- Hand release for a stool's height lock. Pulled up and outward, it lifts an arch.
- Datum: the pivot, 30 mm from the column's axis; "out" is away from the column.
- Pivot pin 5.8 mm, between plates 7.15 mm apart.
- Arch: 8.4 mm wide inside, 21.5 mm out. Its underside is 4.5 mm up at rest, and must be raised to 6 mm against 165 to 190 N.
- The lock's tail lies 13 mm below the pivot and ends 20 mm out.
- Possible stops: the hub's wall, 7.8 mm inward; a fixed plate's edge 6.6 mm out, 30 to 33 mm up.
- A leg runs above, a channel open below and about 20 mm wide inside. Its lower edge is 15 mm over the pivot and falls outward at 31°. Fingers need 20 mm at the grip.
- At most 60 N by hand; must survive a 200 N tug.
- 3,000 a year, dry rooms.

The upper edge runs level with the pivot, so a swing of atan(6/21.5) = 15.6° brings it to the arch's raised height. A horn above the pivot ends the swing against the hub's wall. At rest it leans on the fixed plate's edge, so the lock's tail carries none of the lever's weight.

Beyond the arch the lever turns down past the lock's tail, then curves outward as a grip. The hand pulls about 108 mm from the pivot and needs up to 190 × 21.5/108 ≈ 38 N. The handle is also bent 18° aside, out from under the leg, to make room for the fingers.

A 200 N tug puts 200 × 108/30.5 ≈ 710 N on the horn. With S355 plate 6.35 mm thick, the horn's root then bears about 160 MPa. The plate is laser cut, bent and drilled. Its edges are tumbled for the hand, and it is blackened.

The model, in CadQuery:

```python
"""Lever. Pulled toward the leg, it lifts the arch until the lock lies level and the lever's horn meets the hub. x runs outward from the column's axis and y up from the floor, so the pivot is at (30, 225). flat: the bend's length in the blank."""

from math import atan2, cos, degrees, radians, sin, tan
import cadquery as cq

hub_d = 44.45
ring_z = 207
ear_r = 50
ear_t = 3.04
ear_h = 24
pin_d = 6
bar_t = 6.35
eye = 6
pivot = (30, 225)
horn_h = 30.5
horn_r = 3
lever_neck, neck_slope, lever_h, grip_drop, grip_r, grip_angle = (54, 213.5), 80, 11, 38, 32, 76
crank_at, crank, crank_r = 28, 18, 10  # the handle is bent aside, out from under the leg, to leave room for the fingers
ear_out = ear_r + ear_t / 2
lever_swing = round(degrees(atan2(ring_z + ear_h - pivot[1], ear_out - pivot[0])), 1)
horn = (cq.Location((*pivot, 0), (0, 0, 1), -lever_swing) * cq.Location((hub_d / 2 + horn_r - pivot[0], horn_h, 0))).toTuple()[0][:2]
neck_place = cq.Location((*lever_neck, 0), (0, 0, 1), 90 - neck_slope) * cq.Location((lever_h / 2, -crank_at, 0))


def make_handle():
    """The lever below its bend, from the origin toward -y."""
    def grip_end(radius):
        return (grip_r - radius * cos(radians(grip_angle)), -grip_drop - radius * sin(radians(grip_angle)))

    return (
        cq.Workplane(origin=(0, 0, -bar_t / 2))
        .moveTo(-lever_h / 2, 0)
        .lineTo(-lever_h / 2, -grip_drop)
        .tangentArcPoint(grip_end(grip_r + lever_h / 2), relative=False)
        .tangentArcPoint(grip_end(grip_r - lever_h / 2), relative=False)
        .tangentArcPoint((lever_h / 2, -grip_drop), relative=False)
        .lineTo(lever_h / 2, 0)
        .close()
        .extrude(bar_t)
    )


flat = 0

(px, pz), hinge_z = pivot, bar_t / 2 + crank_r
inner, outer = ((neck_place * cq.Location((side * lever_h / 2, 0, 0))).toTuple()[0][:2] for side in (-1, 1))
knee = outer[0] - (pz - outer[1]) / tan(radians(neck_slope))

# corners (x, y) or (x, y, radius)
corners = [
    inner, (*lever_neck, 3), (px + eye, lever_neck[1], 6), (px - 3, pz - 3),
    (horn[0] - horn_r + 1, horn[1]), (horn[0] + horn_r - 0.1, horn[1]),
    (px + eye + 3, pz, 4), (knee, pz, 11), outer,
]
lever = cq.Workplane(origin=(0, 0, -bar_t / 2)).polyline([c[:2] for c in corners]).close().extrude(bar_t)
for x, y, radius in (c for c in corners if len(c) == 3):
    lever = lever.edges(cq.selectors.NearestToPointSelector((x, y, 0))).fillet(radius)

lever = (
    lever
    .union(cq.Workplane(origin=(*horn, -bar_t / 2)).circle(horn_r).extrude(bar_t))
    .union(cq.Workplane(origin=(px, pz, -bar_t / 2)).circle(eye).extrude(bar_t))
    .cut(cq.Workplane(origin=(px, pz, -bar_t / 2)).circle(pin_d / 2).extrude(bar_t))
)

section = cq.Workplane("XZ").rect(lever_h, bar_t)
if flat:
    bend = section.extrude(flat)
    handle = make_handle().translate((0, -flat, 0))
else:
    bend = section.revolve(crank, (0, hinge_z), (-1, hinge_z))
    handle = make_handle().rotate((0, 0, hinge_z), (-1, 0, hinge_z), crank)

for piece in (bend, handle):
    lever = lever.union(cq.Workplane(obj=piece.val().moved(neck_place)))

result = lever
```
